A magazine of 20 flat dominoes, 7 mm thick each and 140 mm high together, needs a front wall through which a toothed pusher reaches the lowest one. Measure from the floor's top and the bore's middle, with left positive. The pusher lies from 2 to 5 mm high and from -2 mm (its tooth tips) to +10.5 mm across, and slides 75 mm in and out. The side walls are 3 mm thick, with inner faces at ±12 mm, and their edges stand out in the first, third and fifth of five 28 mm steps. An electronics box begins 4 mm ahead of the bore, and the magazine must lift out past it. As the pusher withdraws it drags the stack against this wall with about 0.6 N. One a year is needed, for dry indoor use.

The wall must pass the pusher but never a domino, so the opening has to stay under 7 mm high. I make it 5.9 mm, which leaves 0.9 mm over the pusher. On the toothed side it begins at -3.6 mm, 1.6 mm clear of the tips, so that no tooth catches the edge. On the other side it runs out to the side wall at +12 mm, 1.5 mm from the pusher's back. It is open at the bottom, so the wall can be lifted off over the pusher's nose.

Laser-cut 3 mm MDF is enough for 0.6 N and leaves 1 mm to the electronics box. The panel is 30 × 140 mm, with edge notches in the first, third and fifth steps for the side walls' fingers, each reaching 0.05 mm past its step for glue.

CAD program (OpenSCAD, mm):

```openscad
// Tower front.

$fn = 96;

T = 3;  // MDF sheet
PLAY = 0.1;  // glue line in fingers and tenons
CLEAR = 0.3;  // each side, where the thicknesses of sheets add up
DOMINO_W = 22;
DOMINO_T = 7;
CAPACITY = 20;
PLATE_TOP = 56;
BORE_W = DOMINO_W + 2;
TOWER_W = BORE_W + 2 * T;
STACK_Z = 121;
STACK_H = CAPACITY * DOMINO_T;
TOWER_FINGERS = 5;
NOSE_ROOM = 1.6;
BOX_H = 49;
LID_Z = PLATE_TOP + BOX_H;
LID_TOP = LID_Z + T;
MODULE = 2;
TEETH = 24;
PITCH_R = MODULE * TEETH / 2;
SERVO_Y = -24;
HORN_TOP = 15;
RACK_Z = LID_TOP + HORN_TOP;
RACK_Y = SERVO_Y + PITCH_R;  // pitch line
EPS = 0.01;  // overlap of cutters past the edges they open

module rectangle(u0, u1, v0, v1) {
    translate([u0, v0]) square([u1 - u0, v1 - v0]);
}

// Every second finger of a joint, from the first (0) or the second (1), with room for the mating finger.
function gaps(start, length, count, first) =
    let (step = length / count)
    [for (k = [first : 2 : count - 1])
        [start + k * step - PLAY / 2, start + (k + 1) * step + PLAY / 2]];

// Finger gaps, one sheet deep, in both upright edges of a panel.
module notch_edges(left, right, spans) {
    for (v = spans) {
        rectangle(left - EPS, left + T, v[0], v[1]);
        rectangle(right - T, right + EPS, v[0], v[1]);
    }
}

linear_extrude(height = T)
    difference() {
        rectangle(-TOWER_W / 2, TOWER_W / 2, 0, STACK_H);
        notch_edges(-TOWER_W / 2, TOWER_W / 2, gaps(0, STACK_H, TOWER_FINGERS, 0));
        // The window passes the rack clear of its teeth and is too low for a domino
        rectangle(RACK_Y - MODULE - NOSE_ROOM, TOWER_W / 2 + EPS,
                  -EPS, RACK_Z + T + 3 * CLEAR - STACK_Z);
    }
```
